A patient's finger stump drives an artificial finger through a ring that hangs from a steel link.

- Datum: the stump's axis at the ring's middle; X to the fingertip, Y to the back.
- The stump is 18 mm thick, gripped through foam 2 mm thick and 5 mm wide.
- The link is 2.5 mm thick. A roller on a 2 x 10 mm pin at (1.5, 21) runs in its slot, and the link reaches 4.45 mm below the roller's centre.
- The ring must tilt until it dips 26 degrees from the slot, and until it rises from it as the finger straightens: by 19 degrees on the index and middle fingers, and by 28 on the third.
- A second steel link, the coupler link, passes over the ring's shoulder, 7.85 to 10.35 mm from the ring's middle on the little finger's side.
- It must also be possible to mount it 5 mm further toward the fingertip.
- Force at the pin: up to 129 N.
- Neighbouring fingers run as little as 25 mm apart.
- Skin contact and sweat; 120 a year, sized to each patient.

Since the bore follows each patient, the ring is printed in PETG. It prints with the bore upright, so the pull round the hoop runs along the layers.

A 20.8 mm bore squeezes the foam from 2 to 1.4 mm on an 18 mm stump, and flares 0.4 mm beyond the foam at both edges. The wall is 1.6 mm at the sides, for a width of 24 mm between neighbours, and 2.6 mm at back and palm.

On top, a fork 10 mm wide straddles the link with a 2.8 mm gap. Each 3.6 mm cheek bears on the pin with 129 N / (2 x 3.6 x 2 mm²) = 9 MPa. The fork's floor lies 7.9 mm under the pin, which allows the 26 degree dip and leaves 2.7 mm over the bore, or 2.3 mm at its flared edges. A second pin hole, 5 mm behind the first, moves the ring outward. On the first hole the floor allows a rise of 37 degrees, but on the second its front end meets the link at 21 degrees. That is enough for the index and middle fingers, but 7 short of the 28 that the third needs. There the ring's front edge would also run 1.5 mm into the coupler link, so a bevel on the floor would not be enough. For a third finger whose ring must sit further out, the steel link's designer is therefore asked for a second third-finger link, with its slot 5 mm nearer the fingertip. It takes this ring unchanged, on the first hole. The ring then has to rise only 23 degrees, of the 37 that its floor allows, and clears the coupler link by about 1 mm. Until that link is cut, a third finger's ring can hang only in its inner place.

CAD program (CadQuery, mm):

```python
"""Stump ring."""

import math
import cadquery as cq

LEAD_IN, ROOM = 0.3, 0.3  # chamfer, gap between printed faces that move
LONG_SHEET = 2.5
RING_BORE, RING_WIDTH, RING_WALL, RING_FLARE = 20.8, 9, (1.6, 2.6), 0.4  # the wall: at the sides, and at back and palm
LINER_W = 5  # foam, squeezed by a third on a stump of 18
RING_PIN, SPARE_HOLE = (1.5, 21), -5  # from the bore's centre; the spare hole sets the ring further from the wearer's web, but not on a third finger
RING_DIP = 26
FORK, FORK_LENGTH, FORK_TOP, FORK_HEEL, FORK_BLEND, FORK_EDGE, FORK_ROUND = 10, 12, 3.5, 4, 9, 3, 1.6
PIN_HOLE = 2.05
SLOT_WEB = 2.6
SLOT_WIDTH = 3.7
ACROSS = "YZ"  # looks along a finger; its x is Y, its y is Z


def ring_holes():
    return [(RING_PIN[0] + x, RING_PIN[1]) for x in (0, SPARE_HOLE)]


bore = RING_BORE / 2
crown, flank = bore + RING_WALL[1], bore + RING_WALL[0]
top, front, gap, tilt = RING_PIN[1] + FORK_TOP, RING_WIDTH / 2, (LONG_SHEET + ROOM) / 2, math.radians(RING_DIP)
floor = RING_PIN[1] - (SLOT_WIDTH / 2 + SLOT_WEB + (front + RING_PIN[0]) * math.sin(tilt)) / math.cos(tilt)
# the fork is longer than the ring is wide
fork = (
    cq.Workplane("XY")
    .polyline([(front, crown), (front, top), (front - FORK_LENGTH, top), (front - FORK_LENGTH, RING_PIN[1] - FORK_HEEL), (-front, crown)])
    .close()
    .extrude(FORK / 2, both=True)
    .edges("|Z and >Y")
    .fillet(FORK_EDGE)
    .faces("|Z")
    .edges("not <Y")
    .fillet(FORK_ROUND)
)
# the blend's arc touches the ellipse at this parameter angle, and the stem's side at blend_y
stem, stem_end = FORK / 2 - 1, RING_PIN[1] - 1
angle = 0
for _ in range(50):
    normal = math.hypot(flank * math.cos(angle), crown * math.sin(angle))
    angle = math.asin((stem + FORK_BLEND) / (flank + FORK_BLEND * crown / normal))
touch_y, touch_z = crown * math.cos(angle), flank * math.sin(angle)
blend_y = touch_y + FORK_BLEND * flank * math.cos(angle) / normal
ring = (
    cq.Workplane(ACROSS)
    .moveTo(touch_y, touch_z)
    .ellipseArc(crown, flank, math.degrees(angle), 360 - math.degrees(angle))
    .tangentArcPoint((blend_y, -stem), relative=False)
    .lineTo(stem_end, -stem)
    .lineTo(stem_end, stem)
    .lineTo(blend_y, stem)
    .tangentArcPoint((touch_y, touch_z), relative=False)
    .close()
    .extrude(front, both=True)
)
# the bore flares on both sides of the liner
flared_bore = (
    cq.Workplane("XY")
    .polyline([(-front, 0), (front, 0), (front, bore + RING_FLARE), (LINER_W / 2, bore), (-LINER_W / 2, bore), (-front, bore + RING_FLARE)])
    .close()
    .revolve(360, (0, 0, 0), (1, 0, 0))
)
ring = ring.cut(flared_bore).union(fork)
# the link's way has a lead-in; the rear end of its floor stops the ring's dip
side = [(floor, gap), (top - 2 * LEAD_IN, gap), (top + 2 * LEAD_IN, gap + 4 * LEAD_IN)]
way = (
    cq.Workplane(ACROSS)
    .polyline([(y, -z) for y, z in side] + side[::-1])
    .close()
    .extrude(FORK_LENGTH, both=True)
)
rear = cq.Workplane("XY", origin=(-front - FORK_LENGTH, 0, 0)).box(FORK_LENGTH, top, 2 * gap, centered=(False, False, True))
pins = cq.Workplane("XY").pushPoints(ring_holes()).circle(PIN_HOLE / 2).extrude(FORK, both=True)

result = ring.cut(way).cut(rear).cut(pins)
```
